First gear stage of a robot's forearm roll. Heights run along the shaft, from the elbow toward the wrist.
- Meshes with a 38-tooth, module 2 pinion at 150 mm centres, between 182 and 206.
- Drives a hollow shaft, Ø60.02, that only begins at 236; its 6 × 6 × 20 key is centred at 258.
- Rests against a ball bearing's inner ring at 285 (60 × 85 × 13). The plate round that bearing starts at 282 and has a Ø78 mouth.
- A second wheel, Ø228, ends at 178. Its Ø54 hub reaches through this one to 232 and turns at another speed.
- Housing bore Ø234.
- Peak torque 106 N m, about 1,040 rpm, in grease.

Centres of 150 mm and the 38-tooth pinion leave 112 teeth of module 2, Ø228 over the tips, 3 mm clear of the housing. At 1,040 rpm the teeth run at 12 m/s, so I hob them in 16MnCr5 and case-harden them. The tooth force is only 106 / 0.112 = 950 N, which a 20 mm face carries easily.

The teeth have to stand at 184 to 204, well short of the shaft's end. So the hub is long: Ø76, reaching to the bearing, with its bore open over the other wheel's hub and 3 mm clear of it. It grips the shaft over its last 49 mm, with 0.04 mm of interference and the key.

For its last 5 mm the hub steps down to Ø70. That enters the plate's mouth and presses on the bearing's inner ring only. The bore is ground after hardening.

CAD program (CadQuery, mm):

```python
"""J4 wheel."""

import math
import cadquery as cq

PRESS = 0.02
SHAFT_PRESS = 0.04
EDGE = 0.5  # lead-in chamfer of turned pieces


def polar(radius, angle):
    return radius * math.cos(math.radians(angle)), radius * math.sin(math.radians(angle))


# DIN 6885 A, on the +x side of a shaft along z.
KEY_WIDTH, KEY_HEIGHT, KEY_SUNK = 6, 6, 3.5


def keyway_top(diameter):
    return round(diameter / 2 + KEY_HEIGHT - KEY_SUNK + 0.3, 1)


PRESSURE_ANGLE = 20
BACKLASH = 0.03


def half_gap(teeth, module, radius):
    """Half the angle between two involute flanks at that radius."""
    pressure = math.radians(PRESSURE_ANGLE)
    roll = math.acos(min(1, module * teeth / 2 * math.cos(pressure) / radius))
    return math.degrees((math.pi / 2 + BACKLASH) / teeth + math.tan(roll) - roll - math.tan(pressure) + pressure)


ELBOW_FRONT = -302
WHEEL_MODULE = 2
WHEEL_TEETH = 112
PLATE_DEPTH = 20
START, END = 184, 204  # the toothed rim
PLATE_FROM = -ELBOW_FRONT - PLATE_DEPTH
PLATE_BEARING = PLATE_FROM + 3
OUTER_D = 60
J4_WHEEL_BORE = OUTER_D + PRESS - SHAFT_PRESS  # the wheel shares its seat with a ball bearing, which takes less

outside = WHEEL_MODULE * (WHEEL_TEETH + 2) / 2
hub = 76 / 2
seat = 70 / 2
bore = J4_WHEEL_BORE / 2

wheel = (
    cq.Workplane("XZ")
    .polyline([
        (outside - EDGE, START),
        (outside, START + EDGE),
        (outside, END - EDGE),
        (outside - EDGE, END),
        (hub, END),
        (hub, PLATE_BEARING - 5 - EDGE),
        (hub - EDGE, PLATE_BEARING - 5),
        (seat, PLATE_BEARING - 5),
        (seat, PLATE_BEARING - EDGE),
        (seat - EDGE, PLATE_BEARING),
        (bore + EDGE, PLATE_BEARING),
        (bore, PLATE_BEARING - EDGE),
        (bore, START + EDGE),
        (bore + EDGE, START),
    ])
    .close()
    .revolve(360, (0, 0, 0), (0, 1, 0))
)

keyway = (
    cq.Workplane("XY", origin=(0, 0, START - 1))
    .box(keyway_top(J4_WHEEL_BORE), KEY_WIDTH, PLATE_BEARING - START + 2, centered=(False, True, False))
)
wheel = wheel.cut(keyway)

# One tooth stands on +x.
pitch = WHEEL_MODULE * WHEEL_TEETH / 2
root, tip = pitch - 1.25 * WHEEL_MODULE, pitch + 1.1 * WHEEL_MODULE
left, right = [
    [polar(r, 180 / WHEEL_TEETH + s * half_gap(WHEEL_TEETH, WHEEL_MODULE, r)) for r in (root, pitch - 0.2 * WHEEL_MODULE, tip)]
    for s in (1, -1)
]
gap = (
    cq.Workplane("XY", origin=(0, 0, START - 1))
    .moveTo(*right[0])
    .threePointArc(right[1], right[2])
    .lineTo(*left[2])
    .threePointArc(left[1], left[0])
    .close()
    .extrude(END - START + 2)
    .val()
)
gaps = cq.Workplane("XY").polarArray(0, 0, 360, WHEEL_TEETH).eachpoint(lambda loc: gap.moved(loc))

result = wheel.cut(gaps)
```
